Toy robot, lower leg: we want a front cover, the same piece for left and right, 40,000 a year.

Measure along the shin from the knee axis, and from the outer face of the shin bracket's web back into the leg. The web is flat from 2 to 38 mm, with M2 threads on its middle line at 12 and 30 mm. The bracket's sides stand 18.5 mm off the middle. On the side away from the other leg they carry a wheel drive, which takes up -6.6 to 28 mm in length and 5.9 to 23.1 mm in depth.

The ankle axis is at 70 mm. With the toes up, the foot needs the space in front of the leg from 40 mm on. With the toes stretched, the shin dips into a notch in the heel, 48 mm wide. Handling loads only.

Wheel drive and foot each forbid part of a plain tray, so I start from a moulded ABS tray with 1.6 mm walls and cut it twice.

Near the knee the sides are at most 4.4 mm deep, 1.5 mm short of the wheel drive. They rise to full depth between 29.5 and 36 mm, behind it. Both sides are cut alike, so one mould serves both legs. From 39 mm on the face is open for the foot, and only two cheeks run on to 62 mm.

At its rim the cover is 46.8 mm wide, which leaves 0.6 mm on each side in the heel's notch. Two M2 screws on the middle line hold it to the web. Eight louvres on each side stop 3.4 mm from that line and leave a flat band for the 4 mm screw heads. Two long ribs frame them.

The part in CadQuery (millimetres):

```python
"""Shin cover."""

import cadquery as cq

WALL = 1.6  # shells
M2_CLEAR = 2.3
SHIN = 70
SHIN_SCREWS = [(12, 0), (30, 0)]
SHELL_DRAFT = 0.6


def front_view(points, y):
    """An outline in (x, z), extruded along y to both sides."""
    return cq.Workplane("XZ").polyline(points).close().extrude(y, both=True)


SHIN_COVER_HALF, SHIN_RIM = 23.4, 23


def shin_cover_body(wall):
    x0, x1 = -3 + wall, SHIN - 8 + 2 * bool(wall)
    rim = SHIN_RIM + 0.1 * bool(wall)
    sketch = cq.Sketch().rect(x1 - x0, 2 * (SHIN_COVER_HALF - wall)).vertices("<X").fillet(5 - wall)
    return (
        cq.Workplane("XY", origin=((x0 + x1) / 2, 0, rim))
        .placeSketch(sketch)
        .extrude(wall - WALL - rim, taper=SHELL_DRAFT)
    )


def shin_cover_cutaways():
    """At the knee the sides stay low, for the wheel drive; at the ankle the front is open, for the foot."""
    knee = front_view([(-9, 1.2), (0, 1.2), (4, 4.4), (29.5, 4.4), (36, 24), (-9, 24)], 30)
    return knee, front_view([(39, -9), (39.2, 0.5), (48, 3), (SHIN, 5), (SHIN, -9)], 30)


louvres = (
    cq.Workplane("XY", origin=(18.5, 0, -WALL))
    .rarray(5, 18.4, 8, 2)
    .rect(3, 11.6)
    .extrude(-1, taper=35)
)
ribs = (
    cq.Workplane("XY", origin=(18.5, 0, -WALL))
    .pushPoints([(0, -19), (0, 19)])
    .rect(33, 2.4)
    .extrude(-1.4, taper=15)
)
screws = (
    cq.Workplane("XY", origin=(0, 0, 1))
    .pushPoints(SHIN_SCREWS)
    .circle(M2_CLEAR / 2)
    .extrude(-4)
)
knee, ankle = shin_cover_cutaways()

cover = (
    shin_cover_body(0)
    .union(louvres)
    .union(ribs)
    .cut(shin_cover_body(WALL))
    .cut(knee)
    .cut(ankle)
    .cut(screws)
)

result = cover
```
